Floor of an RF matching box, 500 x 485 mm, standing on a plasma chamber. Positions are x, y in mm from its front left corner.
- Chamber: bracket with a flat face, open round the output socket's 108 mm collar; M6 screws rise at x 35/465, y 37.5/447.5.
- Output socket beneath, at 60, 182: four M4 from above on a 100 mm circle, at 45°. The floor presses its 86 x 2 mm O-ring. A 36 mm insulating hub rises through.
- Wall feet, M4 from above, 5.5 mm deep: x 13/487, y 29/155/230/330/456; x 60/165/335/445, y 13/472; x 91.5, y 52/100; x 237, y 40/120; x 218/315, y 147; x 315, y 190/270/350/434.
- Capacitor bracket, M5 from above, 5.8 mm deep: x 233, y 392/448.
- From below, M5: x 233, y 192/248; x 100/274, y 355; x 135, y 135; x 110, y 190/250/390/450. M3: x 337.5/442.5, y 91.5/168.5.
- Carries 20 kg and 39 A of RF return current, 5 to 40 °C.
- 300 yearly.

One flat plate has to locate every wall and unit, carry the return current and still lie flush on the chamber. I cut it by laser from 6 mm 6061-T6, then drill and tap it. A clear conductive coat keeps the joints to walls and socket conducting.

The thickness comes from the screws. The wall screws reach 5.5 mm in, so 6 mm holds them without letting a tip touch the chamber. The capacitor bracket's two go deepest, 5.8 mm: a screw at the long end of its 0.3 mm tolerance would stand 0.1 mm proud, so any such tip must be filed flush before the box is mounted. From below, an M5 countersink takes 2.85 mm and leaves 3.15 mm under the clamped part, with the head flush. The box's weight rests on the chamber's face, so the M6 threads only keep it in place.

The output hole is 82 mm across. Its edge lies 2 mm inside the O-ring's 86 mm bore, so the ring is pressed over its full width. It also stays 23 mm from the 36 mm hub round the live pin.

CAD program (OpenSCAD, mm):

```openscad
// Base plate. The origin is the middle of its underside; the places listed below count from the front left corner.

$fn = 96;

W = 500;
D = 485;
BASE_T = 6;
INSET = 13;
RIB_X = 104.5;
SENSOR_X = 250;
DRIVE_X = 302;
CROSS_Y = 160;
CLEAR = [[2.5, 2.9], [3, 3.4], [4, 4.5], [5, 5.5], [6, 6.6]];
CHAMBER_GRID = [430, 410];  // four M6 for the chamber's bracket
RF_IN = [274, 30];
OUT_X = 60;
OUT_Y = 182;
SLEEVE_BORE = 86;
SLEEVE_PCD = 100;
TUNE_Y = 220;
LOAD_Y = 420;
CAP_X = 215;
CAP_L = 140;
CRADLE_X = 104;
CRADLE_T = 12;
CRADLE_FEET = 60;
FOOT_HOLES = [[18, -28], [18, 28]];
STRAP_Y = 355;
CHOKE_AT = [135, 135];
SUPPLY_X = 390;
SUPPLY_Y = 130;
SUPPLY_GRID = [105, 77];
eps = 0.01;

function grid(dx, dy) = [for (x = [-dx / 2, dx / 2], y = [-dy / 2, dy / 2]) [x, y]];

function ring(pcd, count = 4, start = 45) =
    [for (k = [0 : count - 1]) let (a = start + 360 / count * k) pcd / 2 * [cos(a), sin(a)]];

function spread(place, points) = [for (p = points) place + p];

OUTPUT = [OUT_X, OUT_Y];
SUPPLY = [SUPPLY_X, SUPPLY_Y];
LOAD_BRACKET = [CAP_X, LOAD_Y];

// wall screws: x along front and rear, y along the sides
FOOT_COLUMNS = [60, 165, 335, 445];
FOOT_ROWS = [29, 155, 230, 330, 456];
FOOT_SEATS = concat(
    [for (x = FOOT_COLUMNS) [x, INSET]],                       // front
    [for (x = FOOT_COLUMNS) [x, D - INSET]],                   // rear
    [for (y = FOOT_ROWS) [INSET, y]],                          // left
    [for (y = FOOT_ROWS) [W - INSET, y]],                      // right
    [for (y = [52, 100]) [RIB_X - INSET, y]],                  // rib
    [for (y = [40, 120]) [SENSOR_X - INSET, y]],               // sensor
    [for (x = [218, DRIVE_X + INSET]) [x, CROSS_Y - INSET]],   // cross
    [for (y = [190, 270, 350, 434]) [DRIVE_X + INSET, y]]      // drive
);
SLEEVE_SEATS = spread(OUTPUT, ring(SLEEVE_PCD));
LOAD_SEATS = spread(LOAD_BRACKET, FOOT_HOLES);
STRAP_POSTS = [[RF_IN[0], STRAP_Y], [CAP_X - CAP_L + 25, STRAP_Y]];
POSTS = concat(STRAP_POSTS, spread([CAP_X, TUNE_Y], FOOT_HOLES));
POST_SEATS = concat(POSTS, [CHOKE_AT]);
CRADLE_SEATS = [for (y = [TUNE_Y, LOAD_Y], foot = [-CRADLE_FEET / 2, CRADLE_FEET / 2])
    [CRADLE_X + CRADLE_T / 2, y + foot]];
SUPPLY_SEATS = spread(SUPPLY, grid(SUPPLY_GRID[0], SUPPLY_GRID[1]));

module holes(places, d) {
    for (p = places)
        translate([p[0], p[1], -eps])
            cylinder(h = BASE_T + 2 * eps, d = d);
}

// For ISO 10642 heads, sunk into the underside.
module sunk(places, m) {
    head = ceil(22.4 * m) / 20;
    holes(places, lookup(m, CLEAR));
    for (p = places)
        translate([p[0], p[1], -eps])
            cylinder(h = head - m / 2 + eps, r1 = head + eps, r2 = m / 2);
}

translate([-W / 2, -D / 2, 0])
    difference() {
        cube([W, D, BASE_T]);
        holes([OUTPUT], SLEEVE_BORE - 4, $fn = 240);
        holes(SLEEVE_SEATS, lookup(4, CLEAR));
        holes(FOOT_SEATS, 4);
        holes(LOAD_SEATS, 5);
        holes(spread([W / 2, D / 2], grid(CHAMBER_GRID[0], CHAMBER_GRID[1])), 6);
        sunk(concat(POST_SEATS, CRADLE_SEATS), 5);
        sunk(SUPPLY_SEATS, 3);
    }
```
